As a scissor lift rises, one end of its arms rolls along a steel channel. This is the roller.

Interfaces, along the axis from the inboard face:
- Channel: 150 x 60 x 8 mm, so 134 mm between flanges, with a root radius of up to 12 mm at the web.
- A flanged bush for a 50 mm pin presses in from inboard: 55 mm seat, 37.5 mm long behind the flange.
- The pin's end carries a 66 x 5 mm washer and a screw head 4.4 mm high. Both must lie below the outboard face.
- A plastic side-stop ring, 100 mm outside, 70 mm inside and 15 mm thick, presses into the outboard face. It must stand 3 mm proud and runs 1 mm from the web.

Load is up to 23 kN, rolling 0.9 m each way about 5,000 times a year, without grease. Eighty are needed a year.

A roller on a plain channel needs a hard tread and a true bore. C45 turns well and takes induction hardening on the tread alone; bore and tread are then ground.

The diameter is 131 mm, 3 mm less than the channel's opening, so it touches only one flange at a time. The width is 55 mm. An 8 mm chamfer on the outboard edge, with the face 4 mm from the web, keeps the tread 12 mm away from it and off the root radius. That leaves 46 mm of tread. The flange ends 52 mm from the web, so 40 mm of the tread bears on it, where 23 kN gives a contact pressure of about 570 MPa.

The hub is 43 mm long, which holds the bush's 37.5 mm. The 100 mm recess outside it is 12 mm deep: it seats the 15 mm ring with 3 mm proud, and hides washer and screw head about 2 mm under the face. A 0.8 mm radius in its corner avoids a sharp notch in a hardened piece.

The model, in FreeCAD:

```python
"""Track roller."""

import FreeCAD as App
import Part
from FreeCAD import Vector

TRACK = (150, 60, 8)  # channel; its root radius, 12 at most, is left out
BUSH_D = 55
EDGE = 1
RECESS_R = 0.8
TRACK_ROLLER_D, TRACK_ROLLER_W = TRACK[0] - 2 * TRACK[2] - 3, 55
ROLLER_HUB = 43
ROLLER_RECESS = 100
ROLLER_CHAMFER = 8  # keeps the tread 12 from the channel's web, off its root radius


def disc(diameter, start, end):
    """A round step on the Z axis."""
    return Part.makeCylinder(diameter / 2, abs(end - start), Vector(0, 0, min(start, end)))


def edges_at(shape, z):
    return [e for e in shape.Edges if abs(e.CenterOfMass.z - z) < 0.1]


def ring(outside, inside, length):
    return disc(outside, 0, length).cut(disc(inside, 0, length))


roller = ring(TRACK_ROLLER_D, BUSH_D, TRACK_ROLLER_W)
roller = roller.makeChamfer(EDGE, edges_at(roller, 0))
rim = max(edges_at(roller, TRACK_ROLLER_W), key=lambda e: e.Length)
roller = roller.makeChamfer(ROLLER_CHAMFER, [rim])
roller = roller.cut(disc(ROLLER_RECESS, ROLLER_HUB, TRACK_ROLLER_W))
corner = max(edges_at(roller, ROLLER_HUB), key=lambda e: e.Length)
roller = roller.makeFillet(RECESS_R, [corner])

result = roller
Part.show(result)
```
